Please design the fixed screen between the hot head of a plate sealer and its drawer mouth. It keeps fingers off the head's front and heat off the control board. Heights count from the bench, y from the centre plane of the slots that hold it, rearwards.

The frame's side walls are 1.5 mm thick, with inner faces 159 mm apart. Each has two slots, 3.3 mm wide and 12.4 mm high, centred at 174 and 206 mm. The second wall is fitted after the screen. The outer housing leaves 1.9 mm outside the walls.

Behind, the head's shield starts at y = 6. The raised hot plate spans heights 166 to 180 mm and reaches 190 °C. In front, the control board's back is at y = −11.1, from 165 mm upwards. Below, the drawer's ware and fittings pass at up to 154 mm, and the open drawer's guard stands at 155 mm.

It carries no load but a touch. We build 1,500 machines a year, with one each.

Heat on one side and fingers and electronics on the other call for a poor conductor that stays stiff when warm. A steel sheet would lead the heat into the side walls. Phenolic laminate, 3 mm thick, does the job as a flat blank cut from sheet, with no bends and no coating.

The lower edge is at 157 mm. That is 9 mm below the raised hot face, so the hot plate's front is hidden from straight ahead. It still leaves 2 mm over the guard and 3 mm over the tallest fittings that pass. The upper edge, at 222 mm, screens most of the control board.

Two tabs on each side enter the wall slots and end 0.5 mm outside the walls. Once the second wall is on, the screen cannot come out, so it needs no screws.

The body is 158.4 mm wide and has 0.6 mm of play between the walls. Warmed by 100 K it grows by about 158.4 × 20 × 10⁻⁶ × 100 = 0.3 mm, so it does not buckle.

The model, in CadQuery:

```python
"""Baffle. It hangs in front of the hot head, between this and both the mouth and the panel's electronics.

Drawn flat: Y is the height above the bench, and Z runs forwards from the rear face, which is 1.5 mm behind the slots' centre plane.
"""

import cadquery as cq

CHEEK_T = 1.5
INSIDE = 79.5
BAFFLE_Z = (157, 222)
BAFFLE_T = 3
BAFFLE_TABS = (174, 206)
BAFFLE_TAB = 12

result = (
    cq.Workplane("XY")
    .center(0, sum(BAFFLE_Z) / 2)
    .rect(2 * (INSIDE - 0.3), BAFFLE_Z[1] - BAFFLE_Z[0])
    .extrude(BAFFLE_T)
)
for z in BAFFLE_TABS:
    tab = (
        cq.Workplane("XY")
        .center(0, z)
        .rect(2 * (INSIDE + CHEEK_T) + 1, BAFFLE_TAB)
        .extrude(BAFFLE_T)
    )
    result = result.union(tab)
```
